- Leads an inactive test cable through a radiation shield. The cable is 0.9 mm thick and ends in a rigid tip, 0.9 x 5 mm.
- Datum: centre of the shield, on its horizontal axis. All points lie at axis height.
- The live source parks in another tube, 5 mm beside the datum, on the far side of the axis from this tube.
- Rear end: 80 mm behind the datum and 28 mm beside the axis, parallel to it. A plastic hose of 3 mm outside and 2 mm inside meets it there.
- Front end: 98.9 mm ahead and 24.5 mm beside the axis, heading 12 degrees toward it. The last 8 mm sit in a 3.35 mm seat.
- The split core closes round it with a little play.
- The cable is pushed with up to 14 N, dry, many times a day.
- 60 a year.

The two ends lie almost in line, so one bend of 12 degrees joins them. More bends would only add friction to a cable that is pushed. The shielding doesn't need them either: the source parks 28 + 5 = 33 mm beside this tube, so no straight line from it runs along the bore.

I use standard 1/8 inch stainless tube: 3.175 mm outside, so it enters the 3.35 mm seat with little play, and 2.175 mm inside. It is softer than the drawn wires of a steel cable, though, and can gall where they rub on it dry. The bend takes most of that wear, and how many runs it lasts is still to be tested.

The first leg runs straight for about 162 mm before the bend's corner, and the second is about 17 mm long. A radius of 30 mm uses only 3 mm of each leg, which leaves nearly 14 mm of straight tube for the 8 mm seat. In that bend the rigid 5 mm tip needs just 5²/(8 x 30) = 0.1 mm of extra room, so it passes freely. The tube is bent cold and its ends are deburred.

The model, in build123d:

```python
"""Dummy tube."""

from functools import cache
from math import cos, radians, sin, tan
from build123d import *

SIDES = (1, -1)
LEAN = 25
FACE = Plane((0, -290, 778), (1, 0, 0), (0, -cos(radians(LEAN)), sin(radians(LEAN))))  # x across, y up the face, z out of it
WIRE_Z = 907
SAFE_Y = 28
SAFE_LENGTH = 180
SAFE_FRONT = SAFE_Y - SAFE_LENGTH / 2
TUBE_D = 3.175
TUBE_BORE = 2.175
TUBE_R = 30
SKEW = 12
MERGE_X = 5
LINER_GRIP = 10
TUBE_GRIP = 8
DRUM_X = 85
DRUM_D = 115
GROOVE = 1
WIRE_X = DRUM_X - DRUM_D / 2 + GROOVE / 2
OUTLET_U = 171
PORT_DEPTH = 15
PORT_T = 5
PORT_GAP = 0.8
BACKING_DEPTH = PORT_DEPTH + PORT_T + PORT_GAP
NOZZLE_LENGTH = 20


def slope(angle):
    return tan(radians(angle))


def swept(points, radius, outside, bore=0):
    """A rod or tube along points, bent at each corner."""
    with BuildPart(mode=Mode.PRIVATE) as tube:
        with BuildLine() as path:
            FilletPolyline(*points, radius=radius)
        with BuildSketch(Plane(points[0], z_dir=Vector(points[1]) - Vector(points[0]))):
            Circle(outside / 2)
            if bore:
                Circle(bore / 2, mode=Mode.SUBTRACT)
        sweep(path=path.wire())
    return tube.part


OUTLET_END = FACE.from_local_coords((0, OUTLET_U, TUBE_GRIP - BACKING_DEPTH - NOZZLE_LENGTH)) - Vector(0, SAFE_FRONT, WIRE_Z)
OUTLET_BEND = (0, OUTLET_END.Y + OUTLET_END.Z / slope(LEAN), 0)
JUNCTION_AXIS = Pos(OUTLET_BEND[1] * slope(SKEW), 0, 0) * Rot(0, 0, SKEW)  # from the middle of the safe's front face


def skewed(x, y):
    """A point that is measured across and along the junction's axis."""
    return tuple((JUNCTION_AXIS * Pos(x, y, 0)).position)[:2]


TUBE_START = SAFE_LENGTH / 2 - LINER_GRIP
TUBE_ENDS = [(x, y - SAFE_LENGTH / 2, 0) for x, y in (skewed(side * MERGE_X, -TUBE_GRIP) for side in SIDES)]
DUMMY_PATH = [(-WIRE_X, TUBE_START, 0), (-WIRE_X, TUBE_ENDS[1][1] + (TUBE_ENDS[1][0] + WIRE_X) / slope(SKEW), 0), TUBE_ENDS[1]]


@cache
def make_dummy_tube():
    with BuildPart() as tube:
        add(swept(DUMMY_PATH, TUBE_R, TUBE_D, TUBE_BORE))
    return tube.part


result = make_dummy_tube()
```
